The face of a pavement snow blade has to lift snow and roll it aside while the tractor pushes with up to 12 kN. Below it hangs a folding cutting edge 1,778 mm long, whose top stands 139 mm above the ground; the face must begin just above that without touching and cover its whole length. Behind it, a horizontal plate 192 mm above the ground joins the face to the push frame over the middle 930 mm, and a stiffener runs along it at 448 mm. Gravel and ice scour the front, and salt stays on it. 150 are needed each year.

Snow should climb and curl forward rather than pile up, so the face is a single hollow curve of 520 mm radius through 45 degrees. It has short straight ends of 8 and 18 mm. It runs from 142 mm above the ground, 3 mm over the folding edge, to about 560 mm.

One radius in one direction means that a flat laser-cut sheet can simply be rolled. The curve also stiffens the sheet lengthwise, which it needs towards the ends, beyond the frame's plate.

Spread evenly, 12 kN over 1,778 × 416 mm is 16 kPa. Over the 246 mm between the lower plate and the stiffener, a flat strip 3.04 mm thick would see about 80 MPa. I choose S355 for the knocks that come on top of that. It is painted after welding.

CAD program (CadQuery, mm):

```python
"""Blade skin."""

from math import cos, radians, sin
import cadquery as cq

SHEET = 3.04
BLADE_L = 1778
BLADE_R = 520
BLADE_CENTRE = (580, 267)
BLADE_ARC = (-13, 32)


def polar(r, angle):
    return r * cos(radians(angle)), r * sin(radians(angle))


def wall(t, low=8, high=18):
    """The skin's section: t thick behind its front face, with straight ends of these lengths."""
    a, b = BLADE_ARC
    middle = (a + b) / 2
    return (
        cq.Workplane("XZ")
        .moveTo(*on_skin(a, 0, -low))
        .lineTo(*on_skin(a))
        .threePointArc(on_skin(middle), on_skin(b))
        .lineTo(*on_skin(b, 0, high))
        .lineTo(*on_skin(b, t, high))
        .lineTo(*on_skin(b, t))
        .threePointArc(on_skin(middle, t), on_skin(a, t))
        .lineTo(*on_skin(a, t, -low))
        .close()
    )


def on_skin(angle, depth=0, lead=0):
    x, z = polar(BLADE_R + depth, angle)
    dz, dx = polar(lead, angle)
    return BLADE_CENTRE[0] - x + dx, BLADE_CENTRE[1] + z + dz


t = SHEET
width = BLADE_L

result = wall(t).extrude(width / 2, both=True)
```
